12,000 a year of a small part that steadies the foot of a curved sliding door in a robot. Four stand along each door's path, so the door's leading edge leaves one and enters the next.

Datum: the door's axis and the top of the plate on which the part stands.
- The door is ABS, 3 mm thick, between radii 193.5 and 196.5 mm. Its lower edge runs 5 mm above the plate.
- The edge may arrive up to 1.5 mm off its path, inward or outward.
- The plate has two M4 threads at radius 182 mm, 4° either side of the part's middle.
- The bay's floor hangs 14 mm above the plate out to radius 191.5 mm. The outer cover begins at radius 201 mm.
- Sideways force at the foot: up to 25 N.
- It must run dry and not squeak; crumbs and spilt drinks get in.

A roller would need an axle and would clog with sugar. A short channel of acetal slides dry on ABS and has no moving parts. At this number a small mould is clearly right, and the shape opens straight upward.

The channel is 14° long. Over its middle half it leaves 0.5 mm each side of the door. Toward both ends the walls flare to 1.8 mm a side, more than the 1.5 mm by which the edge can be off, so it is led in from either direction.

The walls rise to 12 mm, 2 mm under the bay's floor, and hold 7 mm of the door's foot. They are 2.5 mm thick in the middle and lean 0.1 mm for release. The base is 2.5 mm thick, so crumbs have 2.5 mm under the door. It reaches inward to radius 175 mm, where two 4.5 mm holes put the screws clear of the door.

The model, in CadQuery:

```python
"""Door guide. A length of channel with flared mouths, which holds the door's foot from both sides. Its origin lies on the pivot's axis, its middle on +x."""

import math
import cadquery as cq

WALL = 3
DOOR_R = 196.5
GUIDE_SPAN = 14
GUIDE_BASE = 2.5
GUIDE_H = 12
GUIDE_PLAY = 0.5
GUIDE_MOUTH = 1.8
GUIDE_SCREW_R = 182
CLEAR_M4 = 4.5
SIDES = (-1, 1)


def sin(degrees):
    return math.sin(math.radians(degrees))


def cos(degrees):
    return math.cos(math.radians(degrees))


def polar(r, degrees):
    return r * cos(degrees), r * sin(degrees)


GUIDE_SCREWS = [polar(GUIDE_SCREW_R, s * 4) for s in SIDES]

half, inner, outer = GUIDE_SPAN / 2, DOOR_R - WALL, DOOR_R
guide = (
    cq.Workplane("XY")
    .moveTo(*polar(GUIDE_SCREW_R - 7, -half))
    .lineTo(*polar(outer + 3, -half))
    .threePointArc(polar(outer + 3, 0), polar(outer + 3, half))
    .lineTo(*polar(GUIDE_SCREW_R - 7, half))
    .threePointArc(polar(GUIDE_SCREW_R - 7, 0), polar(GUIDE_SCREW_R - 7, -half))
    .close()
    .pushPoints(GUIDE_SCREWS)
    .circle(CLEAR_M4 / 2)
    .extrude(GUIDE_BASE)
)
for r, way in ((inner, -1), (outer, 1)):
    sections = []
    for z, less in ((GUIDE_BASE, 0), (GUIDE_H, 0.1)):
        face, mouth, back, end = r + way * (GUIDE_PLAY + less), r + way * (GUIDE_MOUTH + less), r + way * (3 - less), half - less
        sections.append(
            cq.Workplane("XY", origin=(0, 0, z))
            .moveTo(*polar(back, -end))
            .threePointArc(polar(back, 0), polar(back, end))
            .lineTo(*polar(mouth, end))
            .lineTo(*polar(face, half / 2))
            .threePointArc(polar(face, 0), polar(face, -half / 2))
            .lineTo(*polar(mouth, -end))
            .close()
            .val()
        )
    guide = guide.union(cq.Workplane(obj=cq.Solid.makeLoft(sections, True)))

result = guide
```
